Design one blade for a four-blade drone propeller that turns anticlockwise, seen from above. A drone carries eight of them, which makes 4,000 a year.

The blade swings freely on an upright post, 5.9 mm across, 20 mm from the rotor's axis. Between the washers below and above it there are 8.2 mm. The washers are 14 mm wide. An O-ring, 6 mm inside and 2 mm thick, goes round the post at the top of the blade and must be squeezed by about a quarter, to hold a parked blade still.

The rotor hovers at 4,300 rpm with 23 N. In bursts it gives 60 N at 7,000 rpm, and a blade then pulls on its post with about 900 N. Stay within 230 mm of the rotor's axis, since the drone's body begins at 240.

Blades will hit twigs and be replaced, so they must be cheap and alike in weight. Dry air, -10 to 40 °C.

At 4,000 a year a twisted, thin blade that must be cheap and repeatable is a job for a mould. PA6-GF30 gives it strength and fills thin edges.

The eye is 18 mm across and 8 mm thick, which leaves 0.2 mm of play between the washers. Its hole is 6.1 mm. Beside the hole about 85 mm² carries 900 N, a mean of 11 MPa. A recess 1.3 mm deep in the upper face takes the O-ring.

The blade is 202 mm long from the pivot, so its tip runs at 222 mm. The chord is widest, 34 mm, at 35 mm from the pivot. The twist falls from 17° at 60 mm to 10° at 150 mm, as the speed rises outward.

From 60 mm outward the blade's mid-line climbs about 4 mm to the tip, so the outward pull bends it down while the lift bends it up. The thick neck is cored from below against sink marks, and the eye has 1.5° of draft.

CAD program (CadQuery, mm):

```python
"""Blade CCW."""

from math import radians, sqrt, tan
import cadquery as cq

EYE_R, EYE_T, EYE_HOLE, EYE_BEVEL, DRAFT = 9, 8, 6.1, (1.5, 1), 1.5
GATE_LAND = 0.4  # a flat behind the eye, where the gate is cut off
NECK_CORE, NECK_FLOOR = [(7.2, 2.2), (14.5, 1.6)], 0.8  # cores the neck from below, in the lee of the pivot: place and radius of its ends
ORING_ROOM = (11.2, 1.3)
BLADE_ROWS = [  # from the pivot; leading edge y, z; trailing edge y, z; thickness; share of the root's section
    (4, 7.4, 0, -7.4, 0, 6.4, 1),
    (10, 8.8, 0.3, -8.5, 0, 6.3, 1),
    (16, 11.6, 1.2, -10.5, -0.6, 5.5, 0.8),
    (22, 13.6, 2.3, -13, -2.3, 4.8, 0.45),
    (28, 14.3, 3, -16, -4.6, 4.1, 0.15),
    (35, 14.5, 3.3, -18, -6.3, 3.7, 0),
    (45, 14.6, 3.1, -17.7, -6.7, 3.4, 0),
    (60, 14.7, 2.9, -16.5, -6.5, 3.2, 0),
    (80, 14.8, 2.9, -14.6, -5.5, 3, 0),
    (105, 14.9, 2.8, -11.9, -4.1, 2.7, 0),
    (130, 15, 2.7, -9.1, -2.6, 2.4, 0),
    (150, 15, 2.7, -7, -1.3, 2.2, 0),
    (165, 15, 2.6, -5.7, -0.4, 2, 0),
    (175, 15, 2.5, -5, 0.1, 1.9, 0),
    (182, 13.8, 2.5, -4.8, 0.6, 1.8, 0),
    (189, 9.6, 2.5, -4.8, 1.2, 1.6, 0),
    (196, 3.6, 2.5, -5, 1.8, 1.4, 0),
    (202, -2.4, 2.6, -5.4, 2.4, 1.2, 0),
]
SPINE_ROWS = [  # runs out of the eye along the blade's back: from the pivot; middle y, z; half width, half height
    (5, 0, 1.6, 5.6, 2.3),
    (11, 0.3, 1.7, 5.8, 2.4),
    (17, 0.9, 1.9, 5.4, 2.5),
    (23, 1.6, 1.8, 4, 2.4),
    (30, 2.4, 1.2, 1.4, 0.8),
]
CHORD_POLES = (0, 0.005, 0.3, 0.7, 0.995, 1)
AEROFOIL = {1: (0, 0.6, 1.1, 0.65, 0.1, 0), -1: (0, -0.5, -0.35, -0.05, -0.1, 0)}  # back and face, in thicknesses
BLUNT_EDGE = (0, 0, 0, 0, 1.2, 0)  # keeps the trailing edge thick enough to fill
ROOT_SECTION = (0, 0.75, 0.42, 0.42, 0.75, 0)


def blade_curve(row, side, hand):
    """The back (side 1) or the face (-1) of one section, from the leading to the trailing edge."""
    x, lead_y, lead_z, trail_y, trail_z, thick, root = row
    heights = [root * side * thick * r + (1 - root) * (thick * a + side * b) for r, a, b in zip(ROOT_SECTION, AEROFOIL[side], BLUNT_EDGE)]
    return cq.Edge.makeBezier([cq.Vector(x, hand * (lead_y + s * (trail_y - lead_y)), lead_z + s * (trail_z - lead_z) + h) for s, h in zip(CHORD_POLES, heights)])


def blade_root(hand):
    """The eye, drafted both ways from the parting and bevelled into the neck, and its spine."""
    slope, top = tan(radians(DRAFT)), EYE_T / 2
    rim = [(EYE_R - (top - EYE_BEVEL[1]) * slope, top - EYE_BEVEL[1]), (EYE_R - EYE_BEVEL[0], top), (EYE_HOLE / 2, top)]
    gate = (
        cq.Workplane("XZ", origin=(GATE_LAND - EYE_R, 0, 0))
        .polyline([(0, 0), (top * slope, top), (-1, top), (-1, -top), (top * slope, -top)])
        .close()
        .extrude(EYE_R, both=True)
    )
    eye = (
        cq.Workplane("XZ")
        .polyline([*[(r, -z) for r, z in reversed(rim)], (EYE_R, 0), *rim])
        .close()
        .revolve(360, (0, 0, 0), (0, 1, 0))
        .cut(gate)
    )
    spine = cq.Solid.makeLoft([
        cq.Wire.makeEllipse(wide, high, cq.Vector(x, hand * y, z), cq.Vector(1, 0, 0), cq.Vector(0, 1, 0))
        for x, y, z, wide, high in SPINE_ROWS
    ])
    return eye, cq.Workplane(obj=spine)


def o_ring_room():
    """A recess in the eye's upper face."""
    return (
        cq.Workplane("XY", origin=(0, 0, EYE_T / 2 - ORING_ROOM[1]))
        .circle(ORING_ROOM[0] / 2)
        .circle(EYE_HOLE / 2)
        .extrude(ORING_ROOM[1])
    )


def neck_core():
    (x0, r0), (x1, r1) = NECK_CORE
    lean = (r0 - r1) / (x1 - x0)
    near, far = ((x + r * lean, r * sqrt(1 - lean**2)) for x, r in NECK_CORE)
    return (
        cq.Workplane("XY", origin=(0, 0, NECK_FLOOR))
        .moveTo(*near)
        .lineTo(*far)
        .threePointArc((x1 + r1, 0), (far[0], -far[1]))
        .lineTo(near[0], -near[1])
        .threePointArc((x0 - r0, 0), near)
        .close()
        .extrude(-EYE_T, taper=-DRAFT)
        .faces(">Z")
        .edges()
        .fillet(1)
    )


hand = 1

blade = cq.Solid.makeLoft([cq.Wire.assembleEdges([blade_curve(row, side, hand) for side in (1, -1)]) for row in BLADE_ROWS])
part = cq.Workplane(obj=blade)
for feature in blade_root(hand):
    part = part.union(feature)

result = part.cut(o_ring_room()).cut(neck_core())
```
